The crosswise arm of the take-out robot is a hollow beam that ends in the open, over the moulding machine. I need a piece that closes this end and also anchors the drive belt. 300 a year.

The datum is the middle of the arm's height, on the plane of its rail seat; y runs to the back and z up. The end face covers y -3 to 50 and z -65 to 65. It has M5 threads at y 44, z ±49 and at y 5, z 0.

The belt, an HTD 5M 25 mm wide with a 2 mm back, runs under the arm at y 33. Its upper, toothed side is at z -71. A flat plate, 34 mm along the belt by 50 mm across, clamps it from below with four M5 on 20 by 36 mm. The belt pulls toward the arm with up to 1,350 N. Hoses and people brush past this end, so it must not catch them. Keep it light, since it sits 1.2 m out from the middle of the robot's beam.

The belt pulls the piece against the arm, so its screws only have to stop it tipping. The pull acts 7 mm below the arm's lower edge: 1,350 N × 7 mm = 9.5 Nm. The upper screw, 114 mm above that edge, holds this with under 100 N.

I mill it from a block of 6061-T6 and powder coat it. It is 44 mm long, which gives the clamp plate its 34 mm of sole, flat but for 1.9 mm of rounding at the outer end, 2 mm along y 58 and a bevelled corner at the arm, all clear of the belt, and leaves 10 mm for a sloped, rounded nose. The back reaches y 58, where the clamp plate ends.

Six slots in the sole take the belt's teeth, about 225 N each at the peak. The next tooth toward the arm has its middle 0.5 mm beyond the sole's edge, so about 1 mm of it would run into solid metal. A seventh slot makes room for it, at the same 5 mm pitch; it is open to the arm's side and carries no pull. The belt's outer end is cut off in the gap between teeth, 2.5 mm past the middle of the outermost slot. Below the hollow the block is 35 mm thick, enough for the clamp's blind threads to stay clear of the cap's own screws.

A pocket of 36 by 72 mm, 36 mm deep, is milled from the arm's side and takes out about 0.25 kg. The end wall stays 8 mm thick. The three M5 sink into deep counterbores, so nothing stands out at the nose.

Sharp edges along the faces at y -3 and y 58 would scratch whoever brushes past, so the outer edges of both faces are rounded to 2 mm. The back stands 8 mm proud of the arm, and a square step there would catch a hose. The step's edge is bevelled 6 mm at 45°, which leaves 2 mm of wall beside the pocket and a step of 2 mm that a hose rides over. The clamp plate reaches y 58 too, so its corner at the step would stick out past the bevel and catch instead. I ask the plate's designer to bevel its four corners 5 mm at 45°, so that it fits either way round; this leaves 0.8 mm beside each screw's countersink.

The model, in build123d:

```python
"""Arm cap. y and z count from the brief's datum; x = 0 is over the middle of the robot's beam, 1210 mm in from the arm's end face."""

from typing import NamedTuple
from build123d import *

WAYS = {"+X": (1, 0, 0), "-X": (-1, 0, 0), "+Y": (0, 1, 0), "-Y": (0, -1, 0), "+Z": (0, 0, 1), "-Z": (0, 0, -1)}
CUT = Mode.SUBTRACT
UP = (Align.CENTER, Align.CENTER, Align.MIN)
DOWN = (Align.CENTER, Align.CENTER, Align.MAX)
PITCH = {3: 0.5, 4: 0.7, 5: 0.8, 6: 1, 8: 1.25, 10: 1.5, 12: 1.75}
CLEARANCE = {3: 3.4, 4: 4.5, 5: 5.5, 6: 6.6, 8: 9, 10: 11, 12: 13.5, 16: 17.5}
COUNTERBORE = {4: 8, 5: 10, 6: 11, 8: 15, 12: 20}


class Screws(NamedTuple):
    """Like screws of one joint: the side their heads are on, and where each head bears."""

    name: str
    size: str
    way: str
    seats: list

    @property
    def d(self):
        return int(self.size.split("M")[1].split("x")[0])

    @property
    def length(self):
        return int(self.size.split("x")[1])


def grid(xs, ys, zs):
    """Every point with these coordinates; each is one number or several."""
    xs, ys, zs = (v if isinstance(v, (tuple, list)) else [v] for v in (xs, ys, zs))
    return [(x, y, z) for x in xs for y in ys for z in zs]


def both(half, *middles):
    """Two places, one on each side of every middle."""
    return tuple(m + side * half for m in middles or [0] for side in (-1, 1))


def datum(origin, z, x=None):
    return Location(Plane(origin=origin, z_dir=WAYS.get(z, z), x_dir=WAYS.get(x)))


BELT_PITCH = 5
BELT_W, BELT_T = 25, 2  # width, and thickness of the back without its teeth
BELT_CLAMP = (34, 50, 4.76)
CLAMPED_TEETH, TOOTH_SLOT = 6, (3.4, 2.2)  # width, depth
BELT_CLAMP_SCREWS = Screws("Belt clamp screw", "ISO10642 M5x16", "+Z", grid(both(2 * BELT_PITCH), both(18), BELT_T + BELT_CLAMP[2]))
ARM_X = (-1210, 130)
CAP_LENGTH, CAP_Y, CAP_TOP, CAP_WALL = 44, (-3, 58), 64, 8
CAP_NOSE = (10, 36)  # how far the corners are set back, half the flat's height
CAP_EDGE, CAP_BEVEL = 2, 6  # rounding along both side faces, less than any corner of the outline; bevel of the step at the arm's back
CAP_SCREWS = Screws("Arm cap screw", "ISO4762 M5x40", "-X", grid(ARM_X[0] - 28, 44, both(49)) + grid(ARM_X[0] - 28, 5, 0))
CROSS_BELT_Y, CROSS_BELT_Z = 33, -73


def outline(corners, plane=Plane.XY):
    """A sketch through corners (a, b), or (a, b, radius) where one is rounded."""
    with BuildSketch(plane) as sketch:
        Polygon(*[c[:2] for c in corners], align=None)
        for a, b, radius in (c for c in corners if len(c) == 3):
            fillet(sketch.vertices().sort_by_distance((a, b, 0))[0], radius)
    return sketch.sketch


def rectangle(across, along, *radius):
    return [(a, b, *radius) for a, b in ((across[0], along[0]), (across[1], along[0]), (across[1], along[1]), (across[0], along[1]))]


def prism(corners, axis, span, mode=Mode.ADD):
    """An outline, in the other two coordinates, extruded along the axis from one end of span to the other."""
    plane = {"X": Plane.YZ.offset(span[0]), "Y": Plane.XZ.offset(-span[0]), "Z": Plane.XY.offset(span[0])}[axis]
    extrude(outline(corners, plane), span[1] - span[0], dir=WAYS["+" + axis], mode=mode)


def facing(points, way):
    return Locations(*[datum(p, way) for p in points])


def bore(points, way, d, depth, lead_in=0):
    """Holes that are open toward way."""
    with facing(points, way):
        Cylinder(d / 2, depth, align=DOWN, mode=CUT)
        if lead_in:
            Cone(d / 2, d / 2 + lead_in, lead_in, align=DOWN, mode=CUT)


def tapped(points, way, d, depth):
    """Blind threads; the tap drill runs on past them."""
    bore(points, way, d, depth)
    bore(points, way, round(d - PITCH[d] + 0.001, 1), depth + 2 * PITCH[d])


def clearance(*joints, sink=0):
    """Holes for these screws to pass; sink: a counterbore that far out from the heads' seats."""
    for s in joints:
        bore(s.seats, s.way, CLEARANCE[s.d], s.length)
        with facing(s.seats, s.way):
            if sink:
                Cylinder(COUNTERBORE[s.d] / 2, sink, align=UP, mode=CUT)
            if s.size.startswith("ISO10642"):
                Cone(s.d / 2, 1.12 * s.d, 0.62 * s.d, align=DOWN, mode=CUT)


def thread(*joints, through=0):
    """Tapped holes for these screws: blind, or through a wall that ends within that distance of their tips."""
    for s in joints:
        if through:
            bore(s.seats, s.way, s.d, s.length + through)
        else:
            tapped(s.seats, s.way, s.d, s.length + 2 * PITCH[s.d])


def tooth_slots(place, z, depth, width=BELT_W, count=CLAMPED_TEETH):
    """Takes the teeth of a clamped belt, from a face at z."""
    with BuildSketch(Plane(place).offset(z)) as slots, GridLocations(BELT_PITCH, 0, count, 1):
        SlotCenterToCenter(width, TOOTH_SLOT[0], rotation=90)
    extrude(slots.sketch, depth, mode=CUT)


CAP_CLAMP = datum((ARM_X[0] - BELT_CLAMP[0] / 2, CROSS_BELT_Y, CROSS_BELT_Z + BELT_T), "-Z", "-X")

root, tip, sole = ARM_X[0], ARM_X[0] - CAP_LENGTH, CROSS_BELT_Z + BELT_T
with BuildPart() as part:
    prism([(root, sole), (root, CAP_TOP), (tip + CAP_NOSE[0], CAP_TOP, 5), (tip, CAP_NOSE[1], 20), (tip, -CAP_NOSE[1], 20), (tip + CAP_NOSE[0], sole, 2.5)], "Y", CAP_Y)
    chamfer(part.edges().sort_by_distance((root, CAP_Y[1], 0))[0], CAP_BEVEL)
    fillet([e for e in part.edges().filter_by(Axis.Y, reverse=True) if e.center().X < root - 1], CAP_EDGE)  # not the edges against the arm
    prism(rectangle((14, 50), both(36), 9), "X", (tip + CAP_WALL, root), CUT)
    clearance(CAP_SCREWS, sink=CAP_LENGTH)
    tooth_slots(CAP_CLAMP * Pos(-BELT_PITCH / 2, 0, 0), 0, -TOOTH_SLOT[1], count=CLAMPED_TEETH + 1)  # the seventh is open to the arm's side
    with Locations(CAP_CLAMP):
        thread(BELT_CLAMP_SCREWS)

result = part.part
```
